With no current, this part must keep a centrifuge's lid shut against 110 N; it swings on a 5 mm journal with 2.3 mm of axial room, the origin here (x towards the solenoid, z up). The lid's striker, 3 mm thick, drops in at x 0, pushes the part aside, and comes to rest with the lower edge of its 5.5 x 7 mm window at z 30.5, under a deck at z 38.5. A plunger with a 3 mm pin at (11, 22), in a fork slot 3 mm wide that ends 3.8 mm beyond the pin, presses the part home with 3.7 N against a 6 mm round stop at (0.5, 19) and draws back 3 mm to release it; at home the part holds down a switch lever at (-26, 0), and a rod rising at x -15 must also release it. It works indoors, and 4,000 are made a year.

Everything this lock needs lies in one plane, so I cut it as a flat outline from 2 mm steel by laser and zinc-plate it.  Only the 5.2 mm pivot hole is drilled and reamed, for a smooth swing.

The hook's flat underside lies 31 mm straight above the pivot, 0.5 mm over the window's edge. The lid's pull therefore passes so close to the pivot that friction keeps the catch shut. Beside the pivot hole the steel sees about 55 MPa (110 x 5.8 / 13.9 + 110 / 12.9), well below yield.

The hook's top slopes, so the falling striker cams it aside. The plunger's 3 mm turn the catch by 7.5 degrees, which moves the hook 4 mm and clears the striker by about 1 mm. The pin's hole is a slot, because the pin travels straight.

A tail 28 mm long presses the switch lever only when the hook is home. A flat below it meets the release rod.

The part in build123d (millimetres):

```python
"""Catch. Drawn lying flat, so that y here is the lock's z (up). About its pivot, which lies under the striker, so that the lid's pull can't turn it. Its tail presses the catch switch only when the hook is home."""

from build123d import *

STRIKER_T = 3
EYE_Z = 85.5
SHEET = 2
CATCH_Z = 55
CATCH_HOLE = 5.2
RELEASE_X = -15
LATCH_PLAY = 0.5
THROAT = 3.5
SOLENOID_Z = 77
LINK_X = 11
LINK_D = 3
TAIL_X = -28

hook, link, tip, back = EYE_Z + LATCH_PLAY - CATCH_Z, SOLENOID_Z - CATCH_Z, -STRIKER_T / 2, LINK_X + 3.5
with BuildPart() as catch:
    with BuildSketch() as outline:
        Polygon((RELEASE_X - 3.5, -6), (-8, -6), (0, -8), (7, -6), (back, link - 6), (back, link + 2.5), (10, hook + 6), (tip + 4, hook + 6), (tip, hook + 1.2), (tip, hook),
                (THROAT, hook), (THROAT, 11), (-6, 4), (TAIL_X, 4), (TAIL_X, 0), (RELEASE_X - 5, 0), align=None)
        fillet(outline.vertices(), 0.5)
        Circle(CATCH_HOLE / 2, mode=Mode.SUBTRACT)
        with Locations((LINK_X, link + 1)):
            SlotCenterToCenter(3, LINK_D + 0.3, rotation=90, mode=Mode.SUBTRACT)
    extrude(amount=SHEET)

result = catch.part
```
